- Datum: x from the robot's middle, y from midway between the axles, z from the floor.
- Job: backs the lower run of a rubber-like track between its wheels, keeps it in line when the robot pivots, and props the side plate off the frame.
- Frame plate: outer face at x 186, 5.5 mm holes at y ±70, z 26. The robot's floor panel ends there, with its underside at z 8.
- Side plate: inner face at x 263, lower edge at z 11, 4.5 mm holes at y ±38.5 and ±115.5, z 32.
- Track: x 215 to 265, tooth tips at z 4.5. A guide rib 6 mm wide at x 240 reaches z 6. It slides at up to 0.4 m/s.
- Wheels: radius 75.5 at y ±232.5, z 77.5. Belts and arms move at x 187 to 208 beyond y ±159.
- A foam block rests on top at z 40.
- Load: the whole robot, 590 N, on one ridge.
- Chlorinated water with grit; 300 a year.

This is a slide, a guide and a spacer in one, and HDPE does all three without lubrication or corrosion.

The sole lies at z 5, 0.5 mm above the tooth tips, so the track touches it only where the floor bulges. If one tooth carries the full 590 N on about 42 × 3.5 mm, the pressure is 4 MPa, well within HDPE's strength.

The way is 51 mm wide for the 50 mm track and flares by 2 mm a side over the last 20 mm, so the belt runs in without catching at its sides. It needs a lead upward too: if the sole ended square at z 5, a floor ridge more than 0.5 mm high would lift the teeth against the end face, and the track could jam. So sole, groove and lips all slope up by 3 mm over the last 20 mm at both ends, and ridges up to 3.5 mm high pass; a higher one can still jam the track. A groove 8 mm wide, up to z 7, clears the rib. Lips reach down to z 2.5 on both sides and hold the track when the robot pivots. The outer lip passes under the side plate.

The body is 316 mm long and stops 8 mm short of the wheels at its top edge. A 200 mm pad reaches the frame plate, level with the floor panel. Two M5 threads take the frame's screws and four M4 threads the side plate's.

It is milled from plate, from above and below, and the screw holes are drilled in a jig.

The model, in CadQuery:

```python
"""Track shoe."""

import cadquery as cq

PITCH = {3: 0.5, 4: 0.7, 5: 0.8, 6: 1, 8: 1.25, 10: 1.5}  # ISO metric coarse
FRAME_X = 180
FRAME_T = 6
FRAME_OUT = FRAME_X + FRAME_T
SIDE_X = 263
SIDE_FOOT = 11
STRIP_Z = 32
STRIP_PITCH = 77
STRIP_SCREWS_Y = [STRIP_PITCH * (k - 1.5) for k in range(4)]
SHOE_HALF, SHOE_PAD, SHOE_TOP, SHOE_LIP, SHOE_SOLE, SHOE_SCREWS = 158, 100, 40, 2.5, 5, [(-70, 26), (70, 26)]
SHOE_X, SHOE_FLARE, SHOE_PAD_Z = (209, 268.5), (2, 20), 8
SHOE_RISE = 3  # of sole, groove and lips over the flare's length, for a track that a floor ridge lifts
TRACK_X = 215
TRACK_W = 50
TRACK_BACK = 2
RIB_X = TRACK_X + TRACK_W / 2
RIB = (6, 3.3, 4)


def tapped(x, places, d, depth, way):
    """Blind tapped holes, drilled three pitches deeper than the thread."""
    start = cq.Workplane("YZ", origin=(x, 0, 0)).pushPoints(places)
    thread = start.circle(d / 2).extrude(way * depth)
    drill = (
        cq.Workplane("YZ", origin=(x, 0, 0))
        .pushPoints(places)
        .circle((d - PITCH[d]) / 2)
        .extrude(way * (depth + 3 * PITCH[d]))
    )
    return thread.union(drill)


def both_halves(corners):
    return corners + [(-x, y) for x, y in corners[::-1]]


def shoe_plan():
    half = [(FRAME_OUT, SHOE_PAD), (SHOE_X[0], SHOE_PAD), (SHOE_X[0], SHOE_HALF), (SHOE_X[1], SHOE_HALF)]
    return cq.Workplane("XY").polyline(half + [(x, -y) for x, y in half[::-1]]).close()


def shoe_under(z, x=0):
    """The side view of the room below sole, groove or lips at that height; it slopes up at both ends."""
    run = SHOE_FLARE[1]
    side = [(SHOE_HALF + run, -1), (SHOE_HALF + run, z + 2 * SHOE_RISE), (SHOE_HALF - run, z)]
    return cq.Workplane("YZ", origin=(x, 0, 0)).polyline(both_halves(side)).close()


def shoe_way():
    """The way for the track, flared at both ends, to the sides and upward."""
    (flare, run), half = SHOE_FLARE, TRACK_W / 2 + 0.5
    side = [
        (half + flare, -SHOE_HALF - 12),
        (half + flare, -SHOE_HALF),
        (half, run - SHOE_HALF),
        (half, SHOE_HALF - run),
        (half + flare, SHOE_HALF),
        (half + flare, SHOE_HALF + 12),
    ]
    return (
        cq.Workplane("XY", origin=(RIB_X, 0, 0))
        .polyline(both_halves(side))
        .close()
        .extrude(SHOE_TOP)
        .intersect(shoe_under(SHOE_SOLE).extrude(300))
    )


def make_track_shoe():
    """The lower run of the track slides under it."""
    inner = cq.selectors.BoxSelector(
        (SHOE_X[0] - 1, -SHOE_PAD - 1, 1), (SHOE_X[0] + 1, SHOE_PAD + 1, SHOE_TOP - 1)
    )
    body = shoe_plan().extrude(SHOE_TOP)
    body = body.edges("|Z").edges("<X").fillet(3)
    body = body.edges("|Z").edges(inner).fillet(9)
    body = body.edges("|Z").edges("<Y or >Y").fillet(2)

    side = cq.Workplane("XY", origin=(SIDE_X, 0, SIDE_FOOT - 0.3)).box(10, 400, 40, centered=(False, True, False))
    pad = cq.Workplane("XY", origin=(SHOE_X[0] - 30, 0, SHOE_PAD_Z - 10)).box(
        30, 400, 10, centered=(False, True, False)
    )
    return (
        body.cut(shoe_under(SHOE_LIP).extrude(300))
        .cut(side)
        .cut(pad)
        .cut(shoe_way())
        .cut(shoe_under(TRACK_BACK + RIB[2] + 1, RIB_X).extrude(RIB[0] / 2 + 1, both=True))
        .cut(tapped(SIDE_X, [(y, STRIP_Z) for y in STRIP_SCREWS_Y], 4, 18, -1))
        .cut(tapped(FRAME_OUT, SHOE_SCREWS, 5, 21, 1))
    )


result = make_track_shoe()
```
